- Lower of two parallel plates, 23 mm apart, that form a quadcopter's frame; 100 a year.
- Datum: aircraft centre, x left, y aft. Rotor axes at (±222.5, ±202.5). Arms run inward from them at 35° (rear) and 36° (front) to the x axis.
- Each arm's clamp, measured inward from its rotor: pegs Ø2.92 at 199 and 225.5; M3 at 206.5 (13 left, looking outward) and 225.5 (13 right); shell screws M3 at 200, ±10.5; a nut 6.4 across corners at 216.
- Leg brackets: M3 at (±47, 3) and (±47, −10).
- Payload posts: M3 at (±25.5, −84) and (±25.5, −136).
- Power board: M3 at (±38.5, ±22). Its leads and plugs pass through the plate.
- Radio: press nuts for Ø4.2 holes at (±14, −87) and (±14, −121).
- Full thrust: 18.5 N per rotor. Worst landing: 520 N in plane at each leg screw.
- The shell leaves 59 mm each side at the waist. Its lip, which passes the plate as the shell is fitted from below, leaves 57.8 mm.

The plate works mostly in its own plane. Full thrust on one arm gives 18.5 × 211 / 24.5 = 160 N of pull between the plates' mid-planes. At the waist one side keeps (10 + 6.3 − 3.4) × 1.5 = 19 mm² beside the windows, so 8 MPa. A corner landing is harder: each leg screw presses 520 / (3 × 1.5) = 116 MPa on its hole, so that joint has to be tested.

I choose phenolic laminate because it insulates under the power board and its heavy leads. It is routed from flat sheet, with every corner rounded for the cutter.

The outline widens at the four shoulders to carry the clamps and narrows to 57.3 mm each side at the waist. Large windows take out weight and let plugs and leads through. Between them a 14 mm tie runs straight from leg to leg.

Peg holes are 3.0 mm: 0.08 mm of play over 26.5 mm holds an arm's heading within 0.2°. The clamps' screw holes are 3.4 mm, so the pegs alone locate the arm.

CAD program (CadQuery, mm):

```python
"""Lower plate."""

import math
import cadquery as cq

ROTOR_X, ROTOR_Y = 222.5, 202.5
ARM_ANGLE = {1: 35, -1: 36}  # rear and front arms, from the x axis
ROTORS = [(1, -1), (-1, -1), (-1, 1), (1, 1)]  # front left, front right, rear right, rear left
CLEAR = {2: 2.4, 2.5: 2.9, 3: 3.4, 4: 4.5}
CLAMP_BOLTS = [(-206.5, -13), (-225.5, 13)]
CLAMP_PEGS = [(-199, 0), (-225.5, 0)]
PEG_HOLE = 3
ROOT_BOLT_WAY = 7
SHOULDER_SCREWS = [(-200, 10.5), (-200, -10.5)]
ROOT_BOLT_X = -216
PLATE_T = 1.5
PLATE = [(30, 92), (44, 102), (55.5, 104), (73, 79), (57.3, 61), (57.3, -50.5), (75.5, -77), (57.5, -102), (44, -101), (30.5, -112), (30.5, -137), (26, -141.2)]
TIE_W = 14  # in each plate a tie runs from leg to leg
PAYLOAD_POSTS = [(x, y) for y in (-84, -136) for x in (25.5, -25.5)]
PDB_HOLES = [(x, y) for y in (22, -22) for x in (38.5, -38.5)]
RADIO = (-104, (34, 40), (28, 34))
PRESS_NUT_HOLE = 4.2
LEG_Y = -3.5
LEG_BOLTS = [(47, 6.5), (47, -6.5)]
LEG_BOLT_HOLE = 3.1


def both_sides(half):
    return [*half, *[(-x, y) for x, y in reversed(half)]]


def outline(points, radius):
    """A polygon with its corners rounded, as thick as the plate."""
    return cq.Workplane("XY").polyline(points).close().extrude(PLATE_T).edges("|Z").fillet(radius)


def corners(spacing, y=0):
    return [(sx * spacing[0] / 2, y + sy * spacing[1] / 2) for sy in (1, -1) for sx in (1, -1)]


def heading(sx, sy):
    angle = math.radians(ARM_ANGLE[sy])
    return math.degrees(math.atan2(sy * math.sin(angle), sx * math.cos(angle)))


ARMS = [cq.Location((sx * ROTOR_X, sy * ROTOR_Y, 0), (0, 0, 1), heading(sx, sy)) for sx, sy in ROTORS]
SIDES = [cq.Location((0, LEG_Y, 0), (0, 0, 1), a) for a in (0, 180)]
FLIP = cq.Location((0, 0, 0), (1, 0, 0), 180)
CLAMPS = [arm * FLIP for arm in ARMS]  # lower halves


def in_plan(frames, points):
    return [(frame * cq.Location((x, y, 0))).toTuple()[0][:2] for frame in frames for x, y in points]


def plate_windows():
    """The power board's plugs are reached through them."""
    side = [(43, 14), (51, 14), (51, 50), (43, 50)]
    rear, front = LEG_Y + TIE_W / 2, LEG_Y - TIE_W / 2
    middle = [[(20, 86), (14, 76)], [(20, 58), (33, 46), (33, rear)], [(33, front), (33, -29), (40, -34), (40, -47), (8, -54), (8, -83)], [(8, -98), (8, -128)]]
    return [side, [(-x, y) for x, y in side], *map(both_sides, middle)]


def plate_holes():
    y, _, spacing = RADIO
    return {
        CLEAR[3]: [*in_plan(CLAMPS, CLAMP_BOLTS), *in_plan(ARMS, SHOULDER_SCREWS), *PAYLOAD_POSTS, *PDB_HOLES],
        PEG_HOLE: in_plan(ARMS, CLAMP_PEGS),
        ROOT_BOLT_WAY: in_plan(ARMS, [(ROOT_BOLT_X, 0)]),
        LEG_BOLT_HOLE: in_plan(SIDES, LEG_BOLTS),
        PRESS_NUT_HOLE: corners(spacing, y),
    }


plate = outline(both_sides(PLATE), 3)
for window in plate_windows():
    plate = plate.cut(outline(window, 2.5))
for d, points in plate_holes().items():
    plate = plate.faces(">Z").workplane(origin=(0, 0, PLATE_T)).pushPoints(points).hole(d)

result = plate
```
